Half of a toy arm's wrist, z below 0; origin on the tilt axis, x forward, y up.

- Forearm nose to z −8.0; 6.5 mm pivot pin from outside, its cap at −13.6.
- Upright tool spindle at x 15.5: pinion 13.8 mm across, y −49 to −41; 8.8 mm journal above it and 8.8 mm neck, −61.7 to −59.8; the shaft is 10.6 mm between pinion and neck, and below the neck.
- Rack along z beside the pinion, out through your side: tips at x 20.6, back at 25.2.
- Upright cylinder, 11.4 mm, at x 26.3: its 4 mm side port, at y −6, points your way, and moves 1.5 mm down and 9.5 up. The whole cylinder moves with it, and so does its arm, 8 mm wide, y −20 to −16, which reaches back to x 11.6 and rises through your roof.
- From the other half: 2.4 mm pegs at (4.8, −16.4), (4.8, −35.6), (4.8, −56.2) and (39.5, −3.5); 2.6 mm pin at (26.3, −35), 3 mm pin at (26.5, 13.2); screws at (41, 5.5) and (23.7, −56.3).
- Between the halves, centred on z 0: an eye 3.6 mm thick on the 2.6 mm pin, one of 5.2 mm on the 3 mm pin, and the cover's 3 mm tongue on the peg at (39.5, −3.5). Your boss for the screw at (41, 5.5) passes through a 4.85 mm hole in the tongue and meets the other half at z 1.6.

A blocked roll pushes the spindle toward you with 160 N at y −45. 50,000 a year.

Splitting the wrist through the spindle's axis makes both journals half-rounds in the joint face. The ABS shell then comes off its core with no slides, and the mechanism can be laid in from the side.

The walls are 1.6 to 1.8 mm, but 1.1 mm behind the seam under the cheek and 1.4 mm behind the ring groove round the pivot pin. A shelf just above the pinion and the floor at y −61.6 hold the spindle in 9.05 mm bores. The shelf is relieved by 0.4 mm over the pinion, which leaves 1.2 mm round the journal. It takes most of the push: 160 × 15.8 / 21.1 = 120 N, or 11.4 MPa on that 1.2 mm, still well below the 40 MPa or so at which ABS yields. A second shelf below the pinion is cut clear of the spindle, so that only two places rub.

The rack's slot lies flush with both shelves and with the front wall at x 25.4. They guide it right through, and no edge can catch its tip. A long slot lets the port rise and fall, and runs on to the cheek's rim. The cheek starts at z −8.4, which leaves the forearm 0.4 mm. The pegs press into ribbed holes.

The part in build123d (millimetres):

```python
"""Far wrist."""

import math
from build123d import *

WALL = 1.6
SHELL = 1.8                                 # walls of the arm's shells
FINE = 0.6                                  # draft of ribs, bosses and bores
PLAY = 0.25                                 # running fits, on the diameter
TIGHT, KNURL_FOOT = 0.2, 0.6                # press seats are knurled: the interference over their ribs, and the width of a rib
PEG, PEG_LENGTH = 2.4, 3                    # pegs that join two halves
SCREW_LENGTH = 8
LONG_SCREW = 25
PILOT, CLEAR, HEAD_ROOM, BOSS, TOWER = 1.7, 2.5, 4.7, 4.6, 7
CUT, APART = Mode.SUBTRACT, Mode.PRIVATE
NEAR, FAR = 1, -1                           # the arm's two sides; its pieces have z toward the near one
TOOL_X = 15.5                               # the tool's axis, ahead of the wrist pivot
LARGE = dict(bore=12, outer=15, neck=9, floor=4, piston=7, front=1.8, button=6.6, waist=5.2, core=8.4, rod=(8, 4.4), pin=3, skirt=5)
SMALL = dict(bore=8.6, outer=11.4, neck=7.2, floor=3.2, piston=6, front=1.5, button=3.8, waist=2.8, core=5.4, rod=(6, 3.6), pin=2.6, skirt=4.5)
TUBE = 4
WRIST_PIN = dict(head=11, high=1.8, shank=6.5, length=13)
PITCH_CRANK = (26.5, 13.2)
WRIST_HALF, CHEEK_FACE, CHEEK_GAP, WRIST_TOP, WRIST_BOTTOM, SHELF = 11.5, 13.5, 8.4, -10.5, -61.6, -40
COVER_PEG = (39.5, -3.5)
COVER_TONGUE = 1.6
WRIST_SCREW, WRIST_PEGS = (41, 5.5), [(4.8, -16.4), (4.8, -35.6), (4.8, -56.2)]
ROLL_MODULE, ROLL_TEETH, ROLL_Y, ROLL_WIDTH, SPINDLE_D = 1, 12, -45, 8, 10.6         # rack and pinion of the roll
ROLL_FORM = dict(angle=25, addendum=0.9, dedendum=1.1, backlash=0, flare=0.2)        # stub teeth for a child's full push; the rack has the backlash
ROLL_JOURNAL, ROLL_CLEAR = 8.8, 0.4         # the spindle runs above its pinion and in a neck below it, and is clear of all else
ROLL_X = TOOL_X + ROLL_MODULE * ROLL_TEETH / 2
RACK_BACK = 3.7
SOCKET_TOP = 14.5
EARS, EAR_THICK = [(-4.2, 10.7), (2.2, -11.3)], 3           # the roll barrel's two screws; the lower one also ties the wrist's halves
EAR_SCREW, TIE_SCREW = ((ROLL_X + x, ROLL_Y + y) for x, y in EARS)
TOOL_RAM = (26.3, -6)
TOOL_ROD_PIN = -35


def polar(r, angle, centre=(0, 0)):
    return (centre[0] + r * math.cos(math.radians(angle)), centre[1] + r * math.sin(math.radians(angle)))


def taper(depth, draft=FINE):
    return abs(depth) * math.tan(math.radians(draft))


def joined(bends):
    """A face from bends (start, middle, end) with a straight line from each to the next; a sharp corner has no middle."""
    edges = []
    for (a, middle, b), after in zip(bends, bends[1:] + bends[:1]):
        if middle is not None:
            edges.append(Edge.make_three_point_arc(a, middle, b))
        edges.append(Edge.make_line(b, after[0]))
    return Face(Wire(edges))


def corners(*points):
    """A sketch through corners (x, y) or (x, y, radius). Like all sketches here it is drawn for a given inset."""
    area = sum(a[0] * b[1] - a[1] * b[0] for a, b in zip(points, points[1:] + points[:1]))
    points = points if area > 0 else points[::-1]

    def sketch(inset=0):
        bends = []
        for before, here, after in zip(points[-1:] + points[:-1], points, points[1:] + points[:1]):
            p = Vector(*here[:2])
            a, b = (p - Vector(*before[:2])).normalized(), (Vector(*after[:2]) - p).normalized()
            turn = math.atan2(a.cross(b).Z, a.dot(b))
            p += Vector(-a.Y - b.Y, a.X + b.X) * (inset / (1 + a.dot(b)))
            if len(here) == 2 or not here[2]:
                bends.append((p, None, p))
                continue
            r = max(here[2] - math.copysign(1, turn) * inset, 0.2)
            leg = r * math.tan(abs(turn) / 2)
            bends.append((p - a * leg, p + (b - a).normalized() * (r / math.cos(turn / 2) - r), p + b * leg))
        return joined(bends)
    return sketch


def belt(*circles):
    """A sketch that runs counter-clockwise round circles (x, y, radius); a negative radius is a hollow."""
    def sketch(inset=0):
        rounds = [(Vector(x, y), r - inset) for x, y, r in circles]
        normals = [math.atan2((q - p).Y, (q - p).X) - math.acos((r - s) / (q - p).length) for (p, r), (q, s) in zip(rounds, rounds[1:] + rounds[:1])]
        bends = []
        for (p, r), a, b in zip(rounds, normals[-1:] + normals[:-1], normals):
            sweep = (b - a) % math.tau if r > 0 else -((a - b) % math.tau)
            bends.append(tuple(p + Vector(math.cos(a + k * sweep), math.sin(a + k * sweep)) * r for k in (0, 0.5, 1)))
        return joined(bends)
    return sketch


def disc(x, y, d):
    return lambda inset=0: Face(Wire.make_circle(d / 2 - inset, Plane((x, y, 0))))


def plate(x0, x1, y0, y1, r=0):
    return corners((x0, y0, r), (x1, y0, r), (x1, y1, r), (x0, y1, r))


def knurl(x, y, d):
    """A sketch of the press seat for a pin of diameter d: sharp ribs, with flats between them that clear the pin."""
    ribs, foot = max(6, round(1.2 * d)), math.degrees(KNURL_FOOT / d)
    tip, root = (d - TIGHT) / 2, (d + TIGHT) / 2 / math.cos(math.radians(180 / ribs - foot))
    points = [(r, 360 * k / ribs + way * foot) for k in range(ribs) for r, way in ((root, -1), (tip, 0), (root, 1))]
    return lambda inset=0: corners(*(polar(r - inset, angle, (x, y)) for r, angle in points))()


def strip(a, b, width):
    """A sketch of a rib from a to b."""
    side = Vector(a[1] - b[1], b[0] - a[0]).normalized() * (width / 2)
    return corners(*((p[0] + k * side.X, p[1] + k * side.Y) for p, k in ((a, -1), (b, -1), (b, 1), (a, 1))))


def placed(solid, mode):
    return solid if mode == APART else add(solid, mode=mode)


def pad(sketch, z0, z1, draft=FINE, inset=0, edge=0, lead=0, on=Plane.XY, mode=Mode.ADD):
    """Extrudes a sketch from z0 to z1. It narrows toward z1 by the draft; its edge there is rounded (edge) or chamfered (lead)."""
    slope, way = math.tan(math.radians(draft)), math.copysign(1, z1 - z0)
    levels = [(z0, 0), (z1 - way * lead, 0), (z1, lead)] if lead else [(z0, 0), (z1, 0)]
    faces = [sketch(inset + more + slope * abs(z - z0)).moved(Pos(0, 0, z)) for z, more in levels]
    solid = Solid.make_loft([f.outer_wire() for f in faces], ruled=True) if draft or lead else Solid.extrude(faces[0], (0, 0, z1 - z0))
    if edge:
        solid = solid.fillet(edge, solid.edges().filter_by_position(Axis.Z, z1 - 0.001, z1 + 0.001).filter_by(Plane.XY))
    return placed(solid.moved(on.location), mode)


def pocket(sketch, z0, z1, draft=FINE, **more):
    """Cuts a sketch from its mouth at z0 to its floor at z1."""
    return pad(sketch, z0, z1, draft, mode=CUT, **more)


def turned(profile, on=Plane.XY, mode=Mode.ADD):
    """Revolves corners (radius, z) about the z axis of a plane."""
    return placed(Solid.revolve(corners(*profile)().moved(Rot(0, 0, 45) * Rot(90, 0, 0)), 360, Axis.Z).moved(on.location), mode)


def screw_seat(at, seat, outside, on=Plane.XY):
    """The way of a screw through a wall that ends at seat, and the room for its head."""
    way = math.copysign(1, outside - seat)
    pocket(disc(*at, HEAD_ROOM), seat + way * WALL, outside + way * 3, -FINE, on=on)
    pocket(disc(*at, CLEAR), seat + way * WALL, seat, 0, on=on)


def screw_boss(at, mouth, root, depth=SCREW_LENGTH - 0.8, on=Plane.XY):
    """A boss from its mouth to the wall it stands on, with a screw's pilot."""
    pad(disc(*at, BOSS), mouth, root, -FINE, on=on)
    pocket(disc(*at, PILOT), mouth, mouth + math.copysign(depth, root - mouth), on=on)


def screwed(at, side, split, face, wall=SHELL):
    """A screw through both halves of a link: a tower in the near half, a boss in the far one."""
    if side == NEAR:
        pad(disc(*at, TOWER), split, face - wall / 2, -FINE)
        screw_seat(at, split, face)
    else:
        screw_boss(at, split, face + wall / 2)


def pegged(at, side, root, gap=0, d=PEG, boss=PEG + 2.4):
    """A peg of the near half that is pressed into the far one; between their bosses it may carry an eye."""
    pad(disc(*at, boss), side * gap, side * root, -FINE)
    if side == NEAR:
        if gap:
            pad(disc(*at, d), -gap, gap, -0.55)
        pad(disc(*at, d), -gap, -gap - PEG_LENGTH, lead=0.3)
    else:
        pocket(knurl(*at, d), -gap, -gap - PEG_LENGTH - 0.3)


def pin_bore(at, pin, head, start, end):
    """The bearing on a tapered pivot pin whose head lies at z = head, from start to end."""
    pocket(disc(*at, pin["shank"] + PLAY), start, end, inset=taper(start - head))


side = FAR

cheek = belt((0, 0, 11.2), (30, 4, 15.5), (31, 15, 8), (2, 43.5, -32.3))
back = [(-1, WRIST_TOP), (-1, -42), (-2, -44), (-2, WRIST_BOTTOM + 3), (1, WRIST_BOTTOM)]
body = corners(*back, (27, WRIST_BOTTOM, 1), (27, SHELF), (35.8, SHELF, 1), (35.8, WRIST_TOP))
spine = corners(*back, (11, WRIST_BOTTOM), (11, WRIST_TOP))
inside, top, low = side * (WRIST_HALF - WALL), ROLL_Y + ROLL_WIDTH / 2, ROLL_Y - ROLL_WIDTH / 2
along = Plane((TOOL_X, 0, 0), (1, 0, 0), (0, 1, 0))
teeth = ROLL_MODULE * (ROLL_TEETH / 2 + ROLL_FORM["addendum"]) + ROLL_CLEAR
with BuildPart() as shell:
    pad(body, 0, side * WRIST_HALF, edge=0.8)
    pad(spine, 0, side * (CHEEK_FACE - 0.3), edge=0.8)
    pocket(body, 0, inside, inset=WALL)
    pocket(spine, 0, side * (CHEEK_FACE - 0.3 - WALL), inset=WALL)
    pad(cheek, side * CHEEK_GAP, side * CHEEK_FACE, edge=1.2)
    pocket(cheek, side * CHEEK_GAP, side * (CHEEK_FACE - SHELL), inset=WALL)
    pad(disc(0, 0, WRIST_PIN["shank"] + 3.4), side * (CHEEK_FACE - 1), side * CHEEK_GAP)
    pin_bore((0, 0), WRIST_PIN, side * (CHEEK_FACE + 0.1), side * CHEEK_FACE, side * CHEEK_GAP)
    turned([(6.2, side * CHEEK_FACE), (6.4, side * (CHEEK_FACE - 0.4)), (7.2, side * (CHEEK_FACE - 0.4)), (7.4, side * CHEEK_FACE)], mode=CUT)

    pocket(plate(11.4, 36, -16.5, -12.4), side * (WRIST_HALF + 0.1), side * (WRIST_HALF - 0.5), 0)       # the seam under the cheek

    # Shelves above and below the pinion, and the way of the tool cylinder and its arm
    for y, front in ((top + 0.25, 26.6), (low - 0.25 - WALL, 26)):
        pad(plate(-0.6, front, y, y + WALL), 0, inside + side * 0.5, -FINE)
        pad(plate(-0.8, 10, y - 0.15, y + WALL + 0.15), inside, side * (CHEEK_FACE - 1.2), 0)
    pocket(disc(0, 0, ROLL_JOURNAL + PLAY), WRIST_BOTTOM - 1, top + 3, 0, on=along)
    pocket(disc(0, 0, SPINDLE_D + 2 * ROLL_CLEAR), low - 3, low, 0, on=along)
    pocket(plate(TOOL_X - teeth, TOOL_X + teeth, top, top + 0.25 + ROLL_CLEAR), 0, side * teeth)
    pocket(disc(TOOL_RAM[0] - TOOL_X, 0, SMALL["outer"] + 0.3), -13, -10, 0, on=along)
    pocket(plate(TOOL_X - 4.5, TOOL_RAM[0], -13, -10), 0, side * 4.4)
    pegged((TOOL_RAM[0], TOOL_ROD_PIN), side, WRIST_HALF - 1, SMALL["rod"][1] / 2 + 0.2, SMALL["pin"], 5)
    pegged(PITCH_CRANK, side, CHEEK_FACE - 1, 2.8, 3, 5.6)
    pegged(COVER_PEG, side, CHEEK_FACE - 1, COVER_TONGUE)
    for at in WRIST_PEGS:
        pegged(at, side, CHEEK_FACE - 1)
    screwed(WRIST_SCREW, side, COVER_TONGUE, side * CHEEK_FACE)

    if side == NEAR:
        # The socket of the roll cylinder and the bosses of its ears
        pad(belt(*(c for at in (EAR_SCREW, TIE_SCREW) for c in ((*at, 3.2), (ROLL_X, ROLL_Y, 9)))), inside, SOCKET_TOP)
        pad(disc(*TIE_SCREW, BOSS + 0.4), 0, inside + 0.5, -FINE)
        pad(corners((26, TIE_SCREW[1]), (27, TIE_SCREW[1]), (27, SHELF), (29, SHELF), (29, SHELF + 1), (26, SHELF + 1)), 0, inside + 0.2, -FINE)
        pocket(disc(ROLL_X, ROLL_Y, LARGE["outer"] + PLAY), SOCKET_TOP, WRIST_HALF, 0)
        pocket(disc(*TIE_SCREW, CLEAR), 0, SOCKET_TOP, -FINE)
        screw_boss(EAR_SCREW, SOCKET_TOP - 0.01, 7.3, 6.9)
        pocket(disc(*EAR_SCREW, PILOT), SOCKET_TOP, SOCKET_TOP - 1, 0)
        pocket(disc(*COVER_PEG, 5), CHEEK_FACE, CHEEK_FACE - 0.5, 0)
        pad(plate(23, 33, -35.2, -34), WRIST_HALF - 0.5, WRIST_HALF + 0.8, 0)   # the rib over the socket
    else:
        screw_boss(TIE_SCREW, 0, inside - 0.5, LONG_SCREW - SOCKET_TOP - EAR_THICK + 0.8)
        port_slot = belt(*((TOOL_RAM[0], TOOL_RAM[1] + y, TUBE / 2 + 0.8) for y in (-1.6, 10.4)))
        pocket(port_slot, -CHEEK_FACE, -CHEEK_GAP + 1, 0)
        pocket(strip(TOOL_RAM, (TOOL_RAM[0], -13), TUBE + 1.6), -CHEEK_FACE, 0.5 - WRIST_HALF, 0)       # it runs on to the cheek's rim
    # The rack's way out is a slot flush with the shelves and the front wall that guide it, so that no edge meets its tip
    pocket(plate(ROLL_X - 1.3, ROLL_X + RACK_BACK + 0.25, low - 0.25, top + 0.25), inside, side * WRIST_HALF, 0)

result = shell.part
```
